The lid closes a pool robot's motor box from below against 3 m of water, carries the circuit board and supports the whole unit of about 3.5 kg in the chassis. From the centre of the joint, the box measures 85 × 262 mm outside with 9 mm corners and 3.5 mm walls, inside a flange 11.5 mm wide; it is sealed by an O-ring of 3 mm cord under the wall and takes sixteen 3.5 mm screws at (±48.5; ±24, ±72, ±120) and (±18; ±137). Chassis posts for 4.2 mm screws stand at (±48; ±149), 4 mm below the joint, and the 66 × 96 mm board lies 7.5 mm above it, centred 74 mm off the middle, with holes at ±28 and ±43 mm; a desiccant sachet, 50 mm across the lid and 60 mm along it, is glued to the plate 80 mm off the middle at the other end; production is 60,000 a year.

A leak here ruins everything inside, so stiffness comes first: a 4 mm plate of glass-filled PBT. At 0.03 MPa over the 78 mm opening it sees about 9 MPa without its six inner ribs. They make it half as stiff again, but as they are only 3.5 mm high, their top edges carry about 15 MPa, still little for this material.

The O-ring's groove is 3.9 mm wide and 2.35 mm deep. It squeezes the cord by 22% and leaves room for it to spread. Only 1.65 mm of plate remains beneath. If the flange held the plate rigidly there, the moment would be 0.03 × 86² / 12 = 18 N mm per mm, or 41 MPa, which this material still bears.

A low spigot just inside the wall centres the lid and stiffens its edge. Four bosses lift the board to its height, with pilot holes for 2.9 mm screws.

At the corners the plate runs out into four feet with 4.6 mm holes for the chassis screws. The feet lie outside the seal, so those screws pierce nothing that has to stay dry. All features draw in one direction, and the tool needs no slides.

The model, in FreeCAD:

```python
"""Box lid. The joint with the box lies at z = 82.5, with its centre at x = y = 0."""

import math
import FreeCAD as App
import Part
from FreeCAD import Vector

DRAFT = 1.0
CLEAR = 4.6
SMALL_CLEAR = 3.9
MOUNT = (48.0, 149.0)
BOX_X, BOX_Y, BOX_Z, BOX_WALL, BOX_RIM = 42.5, 131.0, (82.5, 201.5), 3.5, 11.5
BOX_LID = 4.0
GROOVE = (3.9, 2.35)
BOX_SCREWS = [(s * 48.5, y) for s in (-1, 1) for y in range(-120, 121, 48)] + [(x, s * 137) for s in (-1, 1) for x in (-18, 18)]
BOARD_AT = (0.0, 74.0, 90.0)
BOARD_HOLES = (28.0, 43.0)


def rect(u0, u1, v0, v1, r=0):
    return min(u0, u1), max(u0, u1), min(v0, v1), max(v0, v1), r


def four(u, v):
    return [(s * u, t * v) for s in (-1, 1) for t in (-1, 1)]


def lean(depth, draft=DRAFT):
    return abs(depth) * math.tan(math.radians(draft))


def outline(corners, z, inset=0.0):
    """A wire around a rectangle (u0, u1, v0, v1, radius) at height z, moved inward by inset."""
    u0, u1, v0, v1, r = corners
    u0, u1, v0, v1 = u0 + inset, u1 - inset, v0 + inset, v1 - inset
    if not r:
        return Part.makePolygon([Vector(u, v, z) for u, v in ((u0, v0), (u1, v0), (u1, v1), (u0, v1), (u0, v0))])
    r -= inset
    bends = []
    for u, v, angle in ((u0 + r, v0 + r, 180), (u1 - r, v0 + r, 270), (u1 - r, v1 - r, 0), (u0 + r, v1 - r, 90)):
        turns = [math.radians(angle + step) for step in (0, 45, 90)]
        bends.append([Vector(u + r * math.cos(a), v + r * math.sin(a), z) for a in turns])
    edges = []
    for bend, after in zip(bends, bends[1:] + bends[:1]):
        edges.append(Part.Arc(*bend).toShape())
        edges.append(Part.LineSegment(bend[2], after[0]).toShape())
    return Part.Wire(edges)


def prism(corners, start, end, draft=0.0):
    """A solid that has its outline at start and narrows by the draft toward end."""
    foot = outline(corners, start)
    if not draft:
        return Part.Face(foot).extrude(Vector(0, 0, end - start))
    return Part.makeLoft([foot, outline(corners, end, lean(end - start, draft))], True, True)


def holes(d, spots, start, end):
    return [Part.makeCylinder(d / 2, end - start, Vector(x, y, start)) for x, y in spots]


BOARD_SCREWS = [(BOARD_AT[0] + u, BOARD_AT[1] + v) for u, v in four(*BOARD_HOLES)]


def box_outline(inset=0.0):
    return rect(inset - BOX_X, BOX_X - inset, inset - BOX_Y, BOX_Y - inset, 9 - inset)


GROOVE_INSET = BOX_WALL / 2 - 0.3

top, foot = BOX_Z[0], BOX_Z[0] - BOX_LID
lid = prism(box_outline(-BOX_RIM), top, foot, DRAFT)
lid = lid.multiFuse([
    prism(rect(x - 5.5, x + 5.5, y - math.copysign(22, y), y + math.copysign(5.5, y), 5), top, foot, DRAFT)
    for x, y in four(*MOUNT)
]).removeSplitter()

groove = prism(box_outline(GROOVE_INSET - GROOVE[0] / 2), top - GROOVE[1], top)
groove = groove.cut(prism(box_outline(GROOVE_INSET + GROOVE[0] / 2), top - GROOVE[1], top))
lid = lid.cut(groove)

# a spigot and ribs against the water's pressure
spigot = prism(box_outline(BOX_WALL + 0.3), top, top + 4, 2)
spigot = spigot.cut(prism(box_outline(BOX_WALL + 2.5), top, top + 4, -DRAFT))
lid = lid.fuse(spigot).removeSplitter()
ribs = [
    prism(rect(BOX_WALL + 1 - BOX_X, BOX_X - BOX_WALL - 1, y - 1.1, y + 1.1), top, top + 3.5, DRAFT)
    for y in (-112, -48, -16, 16, 58, 90)
]
height = BOARD_AT[2] - top
bosses = [Part.makeCone(6.2 / 2 + lean(height), 6.2 / 2, height, Vector(x, y, top)) for x, y in BOARD_SCREWS]
lid = lid.multiFuse(ribs + bosses).removeSplitter()

lid = lid.cut(
    holes(2.3, BOARD_SCREWS, top - 1.2, BOARD_AT[2])
    + holes(SMALL_CLEAR, BOX_SCREWS, foot, top)
    + holes(CLEAR, four(*MOUNT), foot, top)
)

result = lid.removeSplitter()
Part.show(result)
```
